Where a shaft leaves the dry box of a pool robot, this part closes the wall and holds the shaft's seal. Take the wall's outer seat as 0, outward positive. The seat has a 37.5 mm opening, a 41 mm recess 3.2 mm deep for a 37 × 2.5 O-ring, and four pilot holes on a 56 mm circle. On two drives it also carries two 12 × 24 × 6 bearings, at 0.5 to 6.5 mm and 10.5 to 16.5 mm. There a ring on the wall, 23.9 mm outside at its foot, stands within the opening and reaches to 0.35 mm, which keeps the bearings from sliding inward. A track pulls sideways with up to 141 N at 38.5 mm. The lip seal is 22 × 7 mm outside; its shaft track ends at 25.5 mm, and a pulley begins at 27.5 mm. Around 19.5 to 22 mm a side plate with a 30.3 mm hole centres on the part. On the pump it holds only the seal. Water outside reaches 3 m of depth. 30,000 a year.

The track pulls far outside the bearings, so the outer one carries 141 × 35 / 10 = 490 N and the inner one 350 N. The seat must be stiff and keep its size in water. PBT with 30 % glass takes up little water.

Moulding alone doesn't hold a bearing fit, so the seat is moulded undersize and then bored to 24.01 mm. Doing that on a small separate piece is easier than on the box.

A 37.1 mm spigot enters the opening and squeezes the O-ring by (2.5 − 1.95) / 2.5 = 22 %. The flange is 49 mm square and 3 mm thick, and takes four screws.

A shoulder at 16.5 mm stops the bearings. The seal is pressed in from outside, from 18 to 25 mm, so it can be changed without moving them. Four ribs brace the slightly tapered nose, which centres the side plate. One mould serves all three shafts, as both kinds of seal have the same outside.

The model, in OpenSCAD:

```openscad
// Seal housing. Z points outward, and the wall's outer seat, the brief's 0, lies at z = 13.5.

$fn = 96;
eps = 0.01;

WALL = 2.5;
RIB = 1.5;
DRAFT = 1;
FINE = 0.7;  // draft on ribs, in bores and on faces that fit
CLEAR = 3.8;
SEAT_T = 3.5;
SEAT_H = 13.5;
SPIGOT_D = 37;
HOUSING_PCD = 56;
HOUSING_T = 3;
NOSE_D = 30.6;
BEARING = [12, 24, 6];  // 6901, two on each drive shaft
BEARING_SEAT = BEARING[1] + 0.01;
BEARINGS_AT = [14, 24];
SEAL_D = 22;
SEAL_AT = 31.5;
HOUSING_END = 39;

// A round of diameter d at z0 that runs to z1 and narrows by its draft.
module peg(d, z0, z1, draft = DRAFT) {
    high = abs(z1 - z0);
    translate([0, 0, z0])
        rotate([z1 > z0 ? 0 : 180, 0, 0])
            cylinder(h = high, d1 = d, d2 = d - 2 * high * tan(draft));
}

// A block of that size at z0 that runs up to z1 and narrows by its draft.
module pad(size, z0, z1, draft = DRAFT) {
    inset = 2 * (z1 - z0) * tan(draft);
    translate([0, 0, z0])
        linear_extrude(height = z1 - z0, scale = [1 - inset / size[0], 1 - inset / size[1]])
            square(size, center = true);
}

// Places children evenly on a circle of radius r.
module polar(r, count, start = 0) {
    for (k = [0 : count - 1])
        rotate(start + 360 * k / count)
            translate([r, 0, 0])
                children();
}

// Radial ribs that stand on z0.
module spokes(r0, r1, count, z0, z1, start = 0, thick = RIB) {
    polar((r0 + r1) / 2, count, start)
        pad([r1 - r0, thick + 0.3], z0, z1, draft = FINE);
}

top = SEAT_H + HOUSING_T;
shoulder = BEARINGS_AT[1] + BEARING[2];
r = SEAL_D / 2 - 0.03;
seat = BEARING_SEAT / 2;

difference() {
    union() {
        translate([0, 0, SEAT_H])
            linear_extrude(height = HOUSING_T)
                offset(r = 4.7)
                    square(49 - 2 * 4.7, center = true);
        peg(SPIGOT_D + 0.1, SEAT_H, SEAT_T + 3, draft = FINE);
        peg(NOSE_D, top, HOUSING_END);
        spokes(seat + 1, 22, 4, top, top + 12);
    }

    // Spigot cavity
    peg(SPIGOT_D - 2 * WALL, SEAT_T + 3 - eps, SEAT_H);

    // Bearing seat, shoulder and seal bore
    rotate_extrude()
        polygon([
            [0, SEAT_H - eps],
            [seat + 0.5, SEAT_H - eps],
            [seat + 0.5, SEAT_H],
            [seat, SEAT_H + 0.5],
            [seat, shoulder],
            [r - 0.8, shoulder],
            [r - 0.8, SEAL_AT],
            [r, SEAL_AT],
            [r, HOUSING_END - 0.5],
            [r + 0.3, HOUSING_END],
            [r + 0.3, HOUSING_END + eps],
            [0, HOUSING_END + eps]
        ]);

    // Screw holes
    polar(HOUSING_PCD / 2, 4, 45)
        translate([0, 0, SEAT_H - eps])
            cylinder(h = HOUSING_T + 2 * eps, d = CLEAR);
}
```
